Design the disc that closes a 200 mm vacuum port. Heights count from the seat, a flat ring from 202 to 242 mm diameter. Thirty 7.938 mm balls press the disc down from behind. Locked, their centres are 8.13 mm high, at 11.25° steps on a 100 mm radius without the two on the centre line; this circle is centred 5.75 mm toward the valve's nose. To unlock, the balls move 9.5 mm rearward at the same height, and springs must then lift the disc until its seal clears the seat by 0.5 mm or more. Locked balls may overrun 1 mm forward and must not be driven back by the seal. Six 9.9 mm studs stand on the disc's back on an 83 mm radius, one at the nose. The ball cage's underside is 7.8 mm high, and the side guides are 244 mm apart. The disc bears 1.6 bar either way, in high vacuum at 150 °C. Yearly need: 600.

Seal, ramps and stud seats all go into one 304 disc of 240 x 5.4 mm, turned from plate, with the ball tracks milled.

- **Seal:** a 221.6 x 5.33 mm FKM ring in a dovetail groove, 3.85 mm deep on a 228 mm circle. Locked, the disc stays 0.4 mm off the seat, which gives 20% squeeze. The dovetail holds the ring when it lifts; an 8.5 mm entry lets the cutter in and vents the groove.
- **Tracks:** an 8 mm ball cutter leaves a level land, then an 8 mm long arc that is 1.9 mm deeper at its end. On the land the seal cannot push the balls back. The 1.9 mm lift leaves the seal 0.8 mm clear.
- **Thickness:** 1.6 bar over a 101 mm radius gives 1.24 × 0.16 × (101/5.4)² = 69 MPa at the middle; the thinner tracks need a test.
- **Thin spot:** 1.55 mm remains behind the groove, and about 0.9 mm between its inner corner and the foremost tracks, which needs a test too. An estimated 3.5 N/mm of seal load, 4.4 mm out, bends it to 38 MPa.
- **Studs:** 10 mm seats, 1.5 mm deep, locate them.

The part in build123d (millimetres):

```python
"""Gate. Heights count from the valve's middle plane, 11.5 mm above the seat; the nose lies toward -y."""

from math import cos, radians, sin, tan
from build123d import *

PACK_Z = 0.6  # middle of the ball cage
GUIDE_T = 8.6
BALL_D = 7.938
BALL_R, BALL_PLACES = 100, 32  # each ball presses with 95 N when locked
TRACK_D, LAND, OVERRUN = 8, 1.5, 1  # level track before and beyond a locked ball
GATE_RAMP, GATE_LIFT = 8, 1.9  # long and shallow: it squeezes the seal
LOCK = GATE_RAMP + LAND
TRACK_Z = BALL_D - TRACK_D / 2  # from the middle of the ball cage to a track's centre line
GATE_D, GATE_T = 240, 5.4  # locked, it stays 0.4 off the seat (20% squeeze); pressure from behind lays it on the metal (28%)
GATE_BACK = PACK_Z - GUIDE_T / 2 - GATE_LIFT - 0.1
GATE_FACE = GATE_BACK - GATE_T
RING_R = 114  # middle of the groove
DOVETAIL_W, DOVETAIL_DEPTH, DOVETAIL_ANGLE, DOVETAIL_LIP = 4.3, 3.85, 60, 0.4  # its rounded lips hold the cord
DOVETAIL_ENTRY = 8.5  # lets the cutter in and vents the groove
DOVETAIL_FLOOR = DOVETAIL_W + 2 * DOVETAIL_DEPTH / tan(radians(DOVETAIL_ANGLE))
STUD_R = 83
STUD_D, STUD_SINK = 10, 1.5
BLOCK_W = 18
UP = (Align.CENTER, Align.CENTER, Align.MIN)


def circle_of(radius, count, start=0):
    return [(radius * cos(radians(start + k * 360 / count)), radius * sin(radians(start + k * 360 / count))) for k in range(count)]


STUDS = circle_of(STUD_R, 6, -90)
BALLS = [(x, y - LOCK / 2 - OVERRUN) for x, y in circle_of(BALL_R, BALL_PLACES) if abs(x) > BLOCK_W / 2]


def turned(*points):
    """A profile of (radius, z), revolved about z."""
    with BuildPart(mode=Mode.PRIVATE) as part:
        with BuildSketch(Plane.XZ):
            with BuildLine():
                Polyline(*points, close=True)
            make_face()
        revolve()
    return part.part


def ball_track(ramp, lift):
    """What a ball cutter leaves below its centre line: a level land under the locked ball, then an arc down to the deep end."""
    with BuildPart(mode=Mode.PRIVATE) as track:
        with BuildLine(Plane.YZ):
            land = Line((-OVERRUN, 0), (LOCK - ramp, 0))
            TangentArc(land @ 1, (LOCK, -lift), tangent=land % 1)
        with BuildSketch(Plane((0, 0, 0), x_dir=(0, 0, 1), z_dir=(0, 1, 0))):
            Circle(TRACK_D / 2)
        sweep()
        for end in track.faces().filter_by(GeomType.PLANE):
            with Locations(Plane(end.center(), x_dir=end.normal_at().cross(Vector(1, 0, 0)), z_dir=(1, 0, 0))):
                Sphere(TRACK_D / 2, arc_size3=180, align=None)
    return track.part


mouth, floor = DOVETAIL_W / 2, DOVETAIL_FLOOR / 2
with BuildPart() as gate:
    add(turned((0, GATE_FACE), (RING_R - mouth, GATE_FACE), (RING_R - floor, GATE_FACE + DOVETAIL_DEPTH), (RING_R + floor, GATE_FACE + DOVETAIL_DEPTH),
               (RING_R + mouth, GATE_FACE), (GATE_D / 2, GATE_FACE), (GATE_D / 2, GATE_BACK), (0, GATE_BACK)))
    fillet(gate.edges().group_by(Axis.Z)[0].sort_by(SortBy.RADIUS)[:2], DOVETAIL_LIP)
    with Locations((0, RING_R, GATE_FACE)):
        Cylinder(DOVETAIL_ENTRY / 2, DOVETAIL_DEPTH, align=UP, mode=Mode.SUBTRACT)
    with Locations((0, 0, PACK_Z - TRACK_Z)), Locations(BALLS):
        add(ball_track(GATE_RAMP, GATE_LIFT), mode=Mode.SUBTRACT)
    with Locations((0, 0, GATE_BACK)), Locations(STUDS):
        Hole(STUD_D / 2, STUD_SINK)

result = gate.part
```
